Design the foot on which a subsea saw's leg lands on a ship's deck.

- The leg is a 100 x 100 x 6 mm steel box section. It stands upright on the foot, centred across its width and with its rear face 10 mm from the foot's rear end, and is welded on. Its lowest flood holes, 22 mm wide, lie 60 mm above its end.
- The sole lies 110 mm below the leg's end.
- Load: 20 kN straight down, with 2 kN sideways at the sole.
- Decks are often timber, which the leg's bare edge would cut.
- It dives to 3,000 m and must neither trap air nor hold water.
- Four a year.

A short length of hollow section, laid on its side, gives a flat sole and a top to weld to. 130 x 110 mm is no stock size, so I press two channels, 130 mm wide, 55 mm high and 215 mm long, from 6 mm S355 and butt-weld them at mid-height, through the full wall. The sole's flat part, 106 x 215 mm, presses on the deck with 0.9 MPa on average. The leg's axis is only 60 mm from the rear end, so 3 x 60 = 180 mm of the length bears, and the rear edge presses with 2 x 20,000 / (106 x 180) = 2.1 MPa. The leg's own edge would press with 9 MPa.

Both ends stay open, so the shoe floods and drains by itself. But its top closes the leg's end, and without a drain there 49 mm of water would stay in the leg, below the leg's lowest holes. So a 12 mm hole is drilled through the top on the leg's axis, 60 mm from the rear end, before the leg is welded on. A 40 mm hole is milled through both sides at mid-length.

The top wall is the weak place, because the leg's walls land 15 mm inside the shoe's. With the sideways pull, one side takes 10 + 2 x 110 / 100 = 12.2 kN. Over 100 mm of wall that is 12,200 x 15 / 600 = 305 MPa, under the steel's 355 MPa. At the drain hole, midway between the sides, the load averages 10 kN and 88 mm of wall are left: 10,000 x 15 / 528 = 284 MPa. A harder landing would dent it.

The model, in CadQuery:

```python
"""Leg shoe. Z runs forward from its rear end, and Y down from its mid-height: the leg stands on Y = -55."""

import cadquery as cq

LEG_WALL = 6
SHOE = (130, 110, 215)
SHOE_HOLE = 40
DRAIN_HOLE, LEG_AXIS = 12, 60  # the leg's axis counts from the rear end


def rounded_bar(width, height, length, radius):
    return cq.Workplane("XY").rect(width, height).extrude(length).edges("|Z").fillet(radius)


def hollow(width, height, length, wall):
    outer = rounded_bar(width, height, length, 2 * wall)
    return outer.cut(rounded_bar(width - 2 * wall, height - 2 * wall, length, wall))


shoe_hole = (
    cq.Workplane("YZ", origin=(0, 0, SHOE[2] / 2))
    .circle(SHOE_HOLE / 2)
    .extrude(SHOE[0], both=True)
)

# drains the leg
drain_hole = (
    cq.Workplane("XZ", origin=(0, -SHOE[1] / 2, LEG_AXIS))
    .circle(DRAIN_HOLE / 2)
    .extrude(-LEG_WALL)
)

shoe = hollow(*SHOE, LEG_WALL).cut(shoe_hole).cut(drain_hole)

result = shoe
```
